- Joins a driven wheel to its axle on a site carrier. Datum: the wheel disc's inner face on the axle's centreline, outward positive.
- Axle: 25 mm seat from a shoulder at -8 to its end at +41. Key 8 × 7 × 45, centred at +16, sunk 4 in the shaft. M10 thread in the end, with a 36 mm washer.
- Wheel: 4 mm steel disc, 50.4 centre bore, four 11 mm holes on a 100 circle. The rim leaves about 190 mm clear inside.
- A fixed housing, 72 in diameter, ends at -10.
- Loads: 120 N m peak from the motor, 180 N m when the wheel is forced round against its closed brake (4 N m through 45:1), 1.4 kN radial, and 630 N sideways at the tread, 200 from the axis. Up to 67 rpm, both ways.
- Mud and water. The wheel must come off without disturbing the axle.
- 160 a year.

The wheel has to run true and take 180 N m in both directions. I turn the hub from C45 bar, with wheel face, pilot and bore in one chucking, so the three are concentric and square. It is then zinc-plated against the wet.

The flange is 130 in diameter and 8 thick, filling the space from the axle's shoulder to the disc. Four tapped M10 holes take bolts from behind, which stay in the hub as studs when the wheel comes off. The 50 mm barrel centres the disc with 0.4 of play.

The barrel runs to +42, 1 past the axle's end, so the end washer clamps the hub and not the shaft. The keyway goes right through for the broach. The closed brake's 180 N m puts 180/0.0125 = 14.4 kN on the key. Over 3 × 37 mm of its straight flank that is 130 MPa, under half of C45's yield point.

CAD program (CadQuery, mm):

```python
"""Hub. z runs outward along the axle; the brief's datum, the wheel disc's inner face, lies at z = 58."""

import cadquery as cq

BODY_HALF = 265
TRACK = 650
RIM_DISC = 4
WHEEL_MID = TRACK / 2 - BODY_HALF
STUD_CIRCLE = 100  # four M10 studs
AXLE_SEAT_D = 25
AXLE_END = 99
HUB_KEY = (8, 7, 45, 4, 74)
HUB_D = 130
HUB_FLANGE = 8
HUB_BARREL = 50
HUB_END = AXLE_END + 1
HUB_FACE = WHEEL_MID - RIM_DISC / 2
HUB_BACK = HUB_FACE - HUB_FLANGE


def hub_profile():
    flange, barrel, bore = HUB_D / 2, HUB_BARREL / 2, AXLE_SEAT_D / 2
    outside = [(flange - 1, HUB_BACK), (flange, HUB_BACK + 1), (flange, HUB_FACE - 1), (flange - 1, HUB_FACE), (barrel, HUB_FACE), (barrel, HUB_END - 1), (barrel - 1, HUB_END)]
    return outside, [(bore + 0.5, HUB_END), (bore, HUB_END - 0.5), (bore, HUB_BACK + 0.8), (bore + 0.8, HUB_BACK)]


HUB_KEYWAY = AXLE_SEAT_D / 2 + 3.3

outside, inside = hub_profile()
hub = cq.Workplane("XZ").polyline(outside + inside).close().revolve(360, (0, 0), (0, 1))

keyway = (
    cq.Workplane("XY", origin=(0, 0, HUB_BACK))
    .box(HUB_KEYWAY, HUB_KEY[0], HUB_END - HUB_BACK, centered=(False, True, False))
)
studs = (
    cq.Workplane("XY", origin=(0, 0, HUB_BACK))
    .polarArray(STUD_CIRCLE / 2, 45, 360, 4)
    .circle(10 / 2)
    .extrude(HUB_FLANGE)
)

result = hub.cut(keyway).cut(studs)
```
